We need the lower cover of a wheeled medical stand's base; 250 a year. It closes the base from below and takes the knocks of door frames and feet.

Heights are from the floor, plan positions from the base's middle. The iron base casting is a four-legged X from z = 44 to 184. Its outline runs 22 mm inside the leg corners (340, 435) and (435, 340) and the waists 266 from the middle. Its underside has four M6 threads on a 345 mm radius, on the diagonals. Steel plates hang in it down to z = 52. The legs run out, from z = 152 up, to castors at (±368, ±368), which sweep a 118 mm radius up to z = 144. Each castor's stem sits in a round boss, 42 mm across at z = 152, which stands 15 mm past the leg's end. Below z = 152 the casting is hollowed out round points 562 mm out on the diagonals, to a radius of 189 mm at z = 44 and 184 mm at z = 152. The upper cover ends on a sphere of 3800 mm radius with its crown at z = 206. Keep 35 mm of floor clearance. The floor is mopped daily.

The cover has to enclose the casting, yet leave four castors free to swivel. I make it one injection-moulded PC-ABS tray with 4 mm walls and its floor at z = 40, so 8 mm remains under the steel plates. Round wells are cut into the corners. Their wall stays at least 16 mm clear of the castors' sweep and leans 3° for the tool; the other sides lean 4°. Openings above z = 142 let the casting's legs through the wells.

A bumper band, about 20 mm high, stands some 13 mm proud of the tray, so it meets a door frame before the tray does. Its top follows the upper cover's sphere with a 0.6 mm gap.

A moulding this wide varies in shrinkage. The four screw holes are therefore radial slots, 6.6 mm wide and 2 mm longer than that. They let the size vary but still centre the tray. Inside corners have a 2 mm radius.

The model, in FreeCAD:

```python
"""Skirt."""

import math
import FreeCAD as App
import Part
from FreeCAD import Vector

WALL = 4
SEAM = 0.6
FILLET = 2
BASE_TIP, BASE_WAIST, WAIST_R = (340, 435), (165, 266), 380  # one of the X's eight half sides
DOME_R = 3800
RIM_Z = 206
BUMPER_H = 20
SKIRT_Z = 40
TUB_TOP = 200
SKIRT_INSET = 10
WELL_AT = 562
WELL_R = 182
CASTOR_ROOM = 10
Z = Vector(0, 0, 1)


def polar(r, angle):
    return r * math.cos(math.radians(angle)), r * math.sin(math.radians(angle))


def outline(corners, z, inset=0.0):
    """A polygon with rounded corners, drawn in by inset."""
    spots = [Vector(x, y, z) for x, y, r in corners]
    bends = []
    for k, (x, y, r) in enumerate(corners):
        come = (spots[k] - spots[k - 1]).normalize()
        go = (spots[(k + 1) % len(spots)] - spots[k]).normalize()
        turn = math.atan2(come.cross(go).z, come.dot(go))
        side = math.copysign(1, turn)
        inward = Z.cross(come + go).normalize()
        spot = spots[k] + inward * (inset / math.cos(turn / 2))
        r = max(r - inset * side, 1.0)
        reach, sag = r * math.tan(abs(turn) / 2), r / math.cos(turn / 2) - r
        bends.append((spot - come * reach, spot + inward * (sag * side), spot + go * reach))
    edges = []
    for (a, middle, b), following in zip(bends, bends[1:] + bends[:1]):
        edges.append(Part.Arc(a, middle, b).toShape())
        if (b - following[0]).Length > 1e-6:
            edges.append(Part.LineSegment(b, following[0]).toShape())
    return Part.Wire(edges)


def stack(*wires, smooth=False):
    """The solid through a row of sections."""
    return Part.makeLoft(list(wires), True, not smooth, False, 8)


def slab(corners, a, b, inset, draft):
    """An outline drawn from height a to height b, narrowing by the draft."""
    return stack(outline(corners, a, inset), outline(corners, b, inset + abs(b - a) * math.tan(math.radians(draft))))


def halfway(edge):
    return edge.valueAt((edge.FirstParameter + edge.LastParameter) / 2)


def normals(part, edge):
    """The normals, halfway along an edge, of the faces that meet there."""
    point = halfway(edge)
    return [face.normalAt(*face.Surface.parameter(point)) for face in part.ancestorsOfType(edge, Part.Face)]


def creases(part, least=8):
    """The edges at which the faces meet at more than this angle."""
    sharp = []
    for edge in part.Edges:
        if edge.Degenerated:
            continue
        beside = normals(part, edge)
        if len(beside) == 2 and math.degrees(beside[0].getAngle(beside[1])) > least:
            sharp.append(edge)
    return sharp


def inside_corners(part, least=35):
    """The edges at which two walls meet in a hollow corner of more than this angle."""
    solid = part.Solids[0]
    corners = []
    for edge in creases(part, least):
        a, b = normals(part, edge)
        if solid.isInside(halfway(edge) + (a - b).normalize() * 0.1, 1e-6, True):
            corners.append(edge)
    return corners


def slot_hole(d, r, angle, run, z, depth):
    """An upright hole at a radius and angle, drawn out along the radius by half of run each way."""
    a, b, w = r - run / 2, r + run / 2, d / 2
    wire = Part.Wire([
        Part.LineSegment(Vector(a, -w, z), Vector(b, -w, z)).toShape(),
        Part.Arc(Vector(b, -w, z), Vector(b + w, 0, z), Vector(b, w, z)).toShape(),
        Part.LineSegment(Vector(b, w, z), Vector(a, w, z)).toShape(),
        Part.Arc(Vector(a, w, z), Vector(a - w, 0, z), Vector(a, -w, z)).toShape(),
    ])
    return Part.Face(wire).extrude(Vector(0, 0, depth)).rotated(Vector(0, 0, 0), Z, angle)


CLEARANCE = 6.6  # M6
SKIRT_WASHER = (6.4, 12, 1.6)
SKIRT_ANGLES = range(45, 360, 90)


def skirt_holes():
    grip = WALL + SKIRT_WASHER[2]
    return [slot_hole(CLEARANCE, 345, a, 2, SKIRT_Z - SKIRT_WASHER[2], grip + 0.3) for a in SKIRT_ANGLES]  # radial slots keep it centred


def base_plan(tip_r=18, longer=0):
    half_side = [(-BASE_TIP[0] - longer, -BASE_TIP[1] - longer, tip_r), (-BASE_WAIST[0], -BASE_WAIST[1], WAIST_R)]
    one_side = half_side + [(-u, v, r) for u, v, r in reversed(half_side)]
    return [(u * c - v * s, u * s + v * c, r) for c, s in ((1, 0), (0, 1), (-1, 0), (0, -1)) for u, v, r in one_side]


def dome(crown):
    """All below the sphere with that crown."""
    rim = 700
    centre = crown - DOME_R
    edge = centre + math.sqrt(DOME_R**2 - rim**2)
    half = math.asin(rim / DOME_R) / 2
    top, end = Vector(0, 0, crown), Vector(rim, 0, edge)
    middle = Vector(DOME_R * math.sin(half), 0, centre + DOME_R * math.cos(half))
    sides = Part.makePolygon([top, Vector(0, 0, 0), Vector(rim, 0, 0), end])
    profile = Part.Wire(sides.Edges + [Part.Arc(end, middle, top).toShape()])
    return Part.Face(profile).revolve(Vector(0, 0, 0), Z, 360)


def castor_wells(t):
    return [Part.makeCone(WELL_R + t, WELL_R - 9.5 + t, 180, Vector(*polar(WELL_AT, a), 30)) for a in range(45, 360, 90)]


def bumper(t):
    return slab(base_plan(), 215, 135, inset=t - 3, draft=1.5).cut(dome(RIM_Z - BUMPER_H + t))


def tub_section(z, t):
    return outline(base_plan(40), z, SKIRT_INSET + t + (TUB_TOP - z) * math.tan(math.radians(4)))


def skirt_skin():
    tub = stack(tub_section(TUB_TOP, 0), tub_section(SKIRT_Z, 0)).cut(castor_wells(0))
    return bumper(0).fuse(tub)


def skirt_room():
    """The inside, rounded where its walls meet."""
    floor = SKIRT_Z + WALL
    room = bumper(WALL)
    under = [face for face in room.Faces if isinstance(face.Surface, Part.Sphere)][0]
    # the rim of the spherical face, without its seam, which runs to the pole
    rim = [e for e in under.Edges if all(math.hypot(v.X, v.Y) > 1 for v in e.Vertexes)]
    room = room.makeFillet(FILLET, rim)
    tub = stack(*[tub_section(z, WALL) for z in (TUB_TOP, (TUB_TOP + floor) / 2, floor)], smooth=True)
    tub = tub.cut(castor_wells(WALL))
    tub = tub.makeFillet(FILLET, [e for e in creases(tub, 35) if halfway(e).z < TUB_TOP - 1])
    return room.fuse(tub)


def skirt_opening():
    """Where the base's legs pass through the skirt."""
    return slab(base_plan(30, CASTOR_ROOM), 142, 220, inset=19.5, draft=-1)


skirt = skirt_skin().common(dome(RIM_Z - SEAM))
skirt = skirt.cut(skirt_room())
skirt = skirt.cut([skirt_opening()] + skirt_holes())
skirt = skirt.makeFillet(FILLET, [e for e in inside_corners(skirt) if halfway(e).z > 150])  # under the bumper

result = skirt
Part.show(result)
```
